We need 200 rollers a year to run on the inside of a rubber track and carry a beach machine.

Measure from the roller's middle, along its fixed axle. Two sealed 6204 bearings, 47 outside and 14 wide, have their outer faces at 32 each side. The beam's cheeks stand at 54 each side, and its roof is 73 above the axle. A stepped sealing cap stands still on the axle outside each bearing, and the roller needs a recess that turns round it with about 0.5 clear. The cap is 46 in diameter from 32.5 to 33.5 from the middle, then 54 as far as 35.5.

The track has two rows of guide teeth, 23 high, which reach out to 24 each side of the middle. The roller must straddle them and steer by them.

One roller may take 3.8 kN when it meets a stone. Sun can heat it to 70 degrees C, and salty sand packs into every gap.

The teeth settle the shape: two treads with a deep waist between them. The treads start 27 from the middle, 3 clear of the teeth. Left sharp, their inner edges would cut the teeth that they steer by, so I round both to 1.5. A bearing seat of 47 with 4.5 of metal round it makes the waist 56 in diameter. Adding the 23 mm teeth gives a radius of 51, and I go to 59 so that packed sand has 8 to spare. That leaves 14 under the roof.

At 96 wide it keeps 6 from each cheek. Each side is dished 15 deep to a 6 mm web and a 4 mm rim. This saves weight and makes room for the sealing cap.

I turn it from 6061-T6. One side, its seat and the waist come first, then the other side from the finished tread. Aluminium grows more than the bearing, by about 0.03 on 47 when 50 degrees warmer, so the seat has 0.03 of press. At 70 degrees that is all used up and a loaded ring could creep round, so both bearings must also be set in retaining compound. Hard anodising resists the sand, with the seats masked.

CAD program (CadQuery, mm):

```python
"""Road roller."""

import cadquery as cq

ROLLER_R = 59
ROLLER_W, ROLLER_GAP, ROLLER_WAIST, ROLLER_RIM, ROLLER_WEB = 96, 54, 28, 4, 6
BEARING_D = 47
BEARING_W = 14
BEARING_PRESS = 0.03
BEARING_FACE = ROLLER_GAP / 2 + ROLLER_WEB - 1

radius = ROLLER_R

end, gap, floor, seat_r = ROLLER_W / 2, ROLLER_GAP / 2, BEARING_FACE - BEARING_W - 0.1, (BEARING_D - BEARING_PRESS) / 2
dish, rim = gap + ROLLER_WEB, radius - ROLLER_RIM
side = [(20, floor), (seat_r, floor), (seat_r, dish - 0.5), (seat_r + 0.5, dish), (rim - 3, dish), (rim, dish + 3), (rim, end), (radius - 1.5, end), (radius, end - 1.5), (radius, gap), (ROLLER_WAIST, gap)]

result = (
    cq.Workplane("XZ")
    .polyline(side + [(r, -z) for r, z in reversed(side)])
    .close()
    .revolve(360, (0, 0, 0), (0, 1, 0))
    .edges("%CIRCLE")
    .edges(cq.selectors.RadiusNthSelector(-1))
    .filter(lambda e: abs(e.Center().z) < dish)
    .fillet(1.5)  # the treads' inner edges, which rub on the guide teeth
)
```
